We need the cover that closes a small quadcopter's hull from below and carries both rear arm hinges; 100,000 a year. Datum: seam plane z = 0, hull's front edge y = 0, centreline x = 0.

- Hull: 134.5 long, walls 1.2 thick, half width 15.2 at the front, 19.9 from y = 50. Five 1.7 mm screws: (0, 3.4), (±21, 114), (±21, 128).
- Arm roots: axes (±31.5, 121), underside z = 0.2, bore 11, radius 7.5; arms 14.4 wide. They fold forward and open 120 deg outward. When open, the left root's lug, radius 9.5, needs a stop face along the radius at 195 deg from +x; the right mirrors it.
- Each hinge: 12 N downward, 145 N mm from lift.
- Battery: 36 wide, slides at z = 0.2 from y = 54; its barb hooks 0.8 below the seam, ahead of y = 133.5.
- Video board: screws (8.5, 11), (-8.5, 41), z = 9.7.
- Downward camera: (0, 26), screws at x = ±6.3, z = 4.7, barrel 7.5.
- Screwdriver access: (±13.8, 40), (±12.5, 128.5).

The cover has to be a lid, two hinge plates and a chassis for small boards at once, so it is one ABS moulding, painted outside.

The floor is 1.0 mm thick, but the plates round the hinge rings keep the full 2.3 mm depth because the springs and the lift bend them. A 10.8 mm ring on each plate enters the root's 11 mm bore. One upright rib per side serves as both stops: a short pad at its front meets the folded arm's flank, and its rear end meets the lug when the arm is open.

Two rails carry the battery, and the rear rim itself is the latch's catch. Two windows of 30 x 33 mm save material where the battery's floor closes the opening anyway. Bosses hold the video board and camera, with an 8 mm hole for the barrel. Near the front, where no battery supports the hull, four tongues rise 1.6 mm inside its walls and stop a hand from squeezing them in.

The model, in FreeCAD:

```python
"""Belly cover. The brief's datum, x = y = z = 0, lies at (0, -46, 11.3) here; the axes point the same way."""

import math
import FreeCAD as App
import Part
from FreeCAD import Vector

WALL = 1.0
DRAFT = 1.0
RIB_DRAFT = 0.7
SMALL_PILOT = 1.1
SMALL_BOSS = 3.0
LARGE_CLEAR = 1.9
LARGE_WELL = 3.8
BELLY_Z = 9.0
HULL_Z = 11.3
HULL_FRONT, HULL_HALF, HULL_REAR, HULL_WALL = -46, 19.9, 88.5, 1.2
HULL_PLAN = [(15.2, HULL_FRONT, 4), (15.4, -22, 20), (HULL_HALF, 4, 20), (HULL_HALF, HULL_REAR, 1.5)]
BLOCK_X = 38.8
BLOCK_Y = (65.6, 84.6)
SHELL_POSTS = [(24, -64), (13.8, -6), (12.5, 82.5)]
DRIVER_HOLE = 4.6
FRONT_TIE = (0, -42.6)
BLOCK_SCREWS = [(21, 68), (21, 82)]
BELLY_VENTS, BELLY_WINDOWS = [(-32, 12), (-5, 14)], [(-15, 15, 9.5, 42.5), (-15, 15, 45.5, 78.5)]  # y and length of each grille; the pack's floor closes the windows
FOLD = 120
REAR_PIVOT = (31.5, 75, 11.5)
ARM_HALF = 7.2
ROOT_R = 7.5
ROOT_H = 8.3
LUG_R = 9.5
LUG_ANGLES = (112, 156, 165)
LUG_H = 6.7
RING_BORE, RING_H = 11, 2  # the root's lower bearing
MODULE_SCREW = 6.3
PACK_Y = (8, 94.5)
PACK_Z = (11.5, 34.5)
VIDEO_AT, VIDEO_SCREWS = (0, -20, 21), [(8.5, -35), (-8.5, -5)]
FLOW_AT = (0, -20, 17)


def outline(points, z=0.0, grow=0.0):
    """A closed outline through corners (x, y) or (x, y, radius), anticlockwise, moved outward by grow."""
    corners, edges, ends = [Vector(p[0], p[1], z) for p in points], [], []
    for k, p in enumerate(points):
        a = (corners[k] - corners[k - 1]).normalize()
        b = (corners[(k + 1) % len(points)] - corners[k]).normalize()
        turn = math.atan2(a.cross(b).z, a.dot(b))
        out = Vector(a.y + b.y, -a.x - b.x, 0).normalize()
        tip, side = corners[k] + out * (grow / math.cos(turn / 2)), math.copysign(1, turn)
        r = max(p[2] + side * grow, 0.1) if len(p) > 2 and p[2] else 0
        leg = r * abs(math.tan(turn / 2))
        ends.append((tip - a * leg, tip - out * (side * r * (1 / math.cos(turn / 2) - 1)), tip + b * leg, r))
    for k, (start, middle, end, r) in enumerate(ends):
        if r:
            edges.append(Part.Arc(start, middle, end).toShape())
        edges.append(Part.LineSegment(end, ends[(k + 1) % len(ends)][0]).toShape())
    return Part.Wire(edges)


def rect(x0, x1, y0, y1, r=0):
    (x0, x1), (y0, y1) = sorted((x0, x1)), sorted((y0, y1))
    return [(x0, y0, r), (x1, y0, r), (x1, y1, r), (x0, y1, r)]


def flipped(points):
    return [(-p[0], *p[1:]) for p in reversed(points)]


def both(half):
    """The whole outline from its +x half."""
    return half + flipped(half)


def slab(points, z0, z1, draft=DRAFT, grow=0.0):
    """An outline raised from z0 to z1; it narrows toward z1 by the draft."""
    less = abs(z1 - z0) * math.tan(math.radians(draft))
    return Part.makeLoft([outline(points, z0, grow), outline(points, z1, grow - less)], True, True)


def peg(d, z0, z1, at=(0, 0), draft=RIB_DRAFT):
    """A round boss or hole of diameter d at z0; it narrows toward z1 by the draft."""
    base, axis = Vector(at[0], at[1], z0), Vector(0, 0, math.copysign(1, z1 - z0))
    h = abs(z1 - z0)
    if draft:
        return Part.makeCone(d / 2, d / 2 - h * math.tan(math.radians(draft)), h, base, axis)
    return Part.makeCylinder(d / 2, h, base, axis)


def turned(profile, at=(0, 0, 0)):
    """A profile of corners (r, z) or (r, z, radius), revolved."""
    face = Part.Face(outline(profile)).rotated(Vector(0, 0, 0), Vector(1, 0, 0), 90).translated(Vector(*at))
    return face.revolve(Vector(*at), Vector(0, 0, 1), 360)


def polar(r, angle, about=(0, 0)):
    return about[0] + r * math.cos(math.radians(angle)), about[1] + r * math.sin(math.radians(angle))


def sides(*spots):
    return [(s * x, y) for x, y in spots for s in (1, -1)]


def pair(solid):
    return [solid, solid.mirror(Vector(0, 0, 0), Vector(1, 0, 0))]


def screw_boss(at, z0, z1, d=SMALL_BOSS):
    """A boss that is d across at its free end z0 and stands on a wall at z1."""
    return peg(d, z0, z1, at, -RIB_DRAFT)


def pilot(at, z0, z1, d=SMALL_PILOT):
    return peg(d, z0, z1, at, 0)


def slot(at, length, width, z0, z1):
    """A slot that runs along y."""
    a, b = width / 2, length / 2
    return slab(rect(at[0] - a, at[0] + a, at[1] - b, at[1] + b, width * 0.45), z0, z1, 0)


BELLY_SCREWS = [FRONT_TIE, *sides(*BLOCK_SCREWS)]


def well_boss(at):
    """The boss round a belly screw's well; its seam faces outward, inside the wall."""
    boss = peg(LARGE_WELL + 1.8, floor - 0.5, HULL_Z, (math.hypot(*at), 0))
    return boss.rotated(Vector(0, 0, 0), Vector(0, 0, 1), math.degrees(math.atan2(at[1], at[0])))


def hinge_ring(at, floor, land):
    """The low ring on which an arm's root turns, with the land that carries it."""
    r = RING_BORE / 2 - 0.1
    return turned([(r - WALL, floor - 0.5), (r + 1.4, floor - 0.5), (r + 1.4, land), (r, land), (r, land + RING_H - 0.3), (r - 0.3, land + RING_H),
                   (r - WALL, land + RING_H)], (*at[:2], 0))


def belly_room(wall=WALL):
    return slab(both(HULL_PLAN), BELLY_Z + wall, HULL_Z + 1, -DRAFT, -wall - 0.03)


def foot(wall):
    r = 5.8 - 1.5 * wall
    return turned([(0, 5 + wall), (5 - wall, 5 + wall, 2.2 - wall), (r, BELLY_Z + 0.5), (r + 0.1 * wall, BELLY_Z + 0.6 + 6 * wall),
                   (0, BELLY_Z + 0.6 + 6 * wall)], (*REAR_PIVOT[:2], 0))


floor, (y0, y1) = BELLY_Z + WALL, BLOCK_Y
belly = slab(both(HULL_PLAN), HULL_Z, BELLY_Z)
belly = belly.fuse(pair(slab([(19, y0 - 0.9), (BLOCK_X, y0 + 1, 4), (BLOCK_X, y1 + 0.4, 3), (19, y1 + 0.7)], HULL_Z, BELLY_Z)))  # lower cheeks of the rear hinges
belly = belly.fuse([*pair(foot(0)), *pair(hinge_ring(REAR_PIVOT, HULL_Z, REAR_PIVOT[2]))])
belly = belly.cut([belly_room(), *pair(foot(WALL))])

# stops of the rear arms, and the walls that hide the battery behind them
flank = REAR_PIVOT[0] - ARM_HALF
a, b = (polar(r, FOLD - 90 + LUG_ANGLES[-1], REAR_PIVOT) for r in (ROOT_R + 0.2, LUG_R + 0.2))
belly = belly.fuse(pair(slab(rect(19.5, flank + 0.05, 59.9, y0 + 0.5), HULL_Z, BELLY_Z)))
stop = [(HULL_HALF + 0.2, 60), (flank, 60), (flank, 61.6), (flank - 0.1, 62), (flank - 0.1, 71), a, b, (b[0], 70.4), (flank - 1.3, 69.6),
        (flank - 1.3, 61.6), (HULL_HALF + 0.2, 61.6)]
belly = belly.fuse(pair(slab(stop, HULL_Z, REAR_PIVOT[2] + LUG_H - 0.7, RIB_DRAFT)))
belly = belly.fuse(pair(slab(rect(18.7, 19.9, 70.4, 79.6), floor - 0.5, REAR_PIVOT[2] + ROOT_H, RIB_DRAFT)))

# tongues that hold the hull's walls apart in a hand's grip; further back the battery does
plan, inside = both(HULL_PLAN), HULL_WALL + 0.1
lip = slab(plan, floor - 0.5, HULL_Z, 0, 0.2 - WALL).fuse(slab(plan, HULL_Z, HULL_Z + 1.6, 0, -inside))
lip = lip.cut(slab(plan, BELLY_Z, HULL_Z + 2, 0, -inside - 1.2))
belly = belly.fuse([tongue for y in (-32, -14) for tongue in pair(lip.common(slab(rect(0, 30, y - 2, y + 2), BELLY_Z, HULL_Z + 2)))])

# rails of the battery, whose catch is the rear rim; bosses of the video board and the downward camera
belly = belly.fuse(pair(slab(rect(15.6, 16.6, PACK_Y[0], HULL_REAR - 0.5), floor - 0.5, PACK_Z[0])))
flow_screws = sides((MODULE_SCREW, FLOW_AT[1]))
belly = belly.fuse([screw_boss(at, VIDEO_AT[2], floor - 0.5) for at in VIDEO_SCREWS] + [screw_boss(at, FLOW_AT[2] - 1, floor - 0.5) for at in flow_screws])
belly = belly.fuse([well_boss(at) for at in BELLY_SCREWS])
holes = [pilot(at, VIDEO_AT[2], VIDEO_AT[2] - 6) for at in VIDEO_SCREWS] + [pilot(at, FLOW_AT[2] - 1, floor + 1) for at in flow_screws]
holes += [h for at in BELLY_SCREWS for h in (peg(LARGE_WELL, HULL_Z - WALL, BELLY_Z - 1, at, -DRAFT), pilot(at, BELLY_Z, HULL_Z + 0.1, LARGE_CLEAR))]
holes += [pilot(at, BELLY_Z - 1, floor + 1, DRIVER_HOLE) for at in sides(*SHELL_POSTS[1:])] + [pilot(FLOW_AT[:2], BELLY_Z - 1, floor + 1, 8)]
holes += [slot((x, y), length, 2.4, BELLY_Z - 1, floor + 1) for y, length in BELLY_VENTS for x in (-5.1, -1.7, 1.7, 5.1)]
holes += [slab(rect(*w, 3), BELLY_Z - 1, floor + 1, 0) for w in BELLY_WINDOWS]
belly = belly.cut(holes)

result = belly.removeSplitter()
Part.show(result)
```
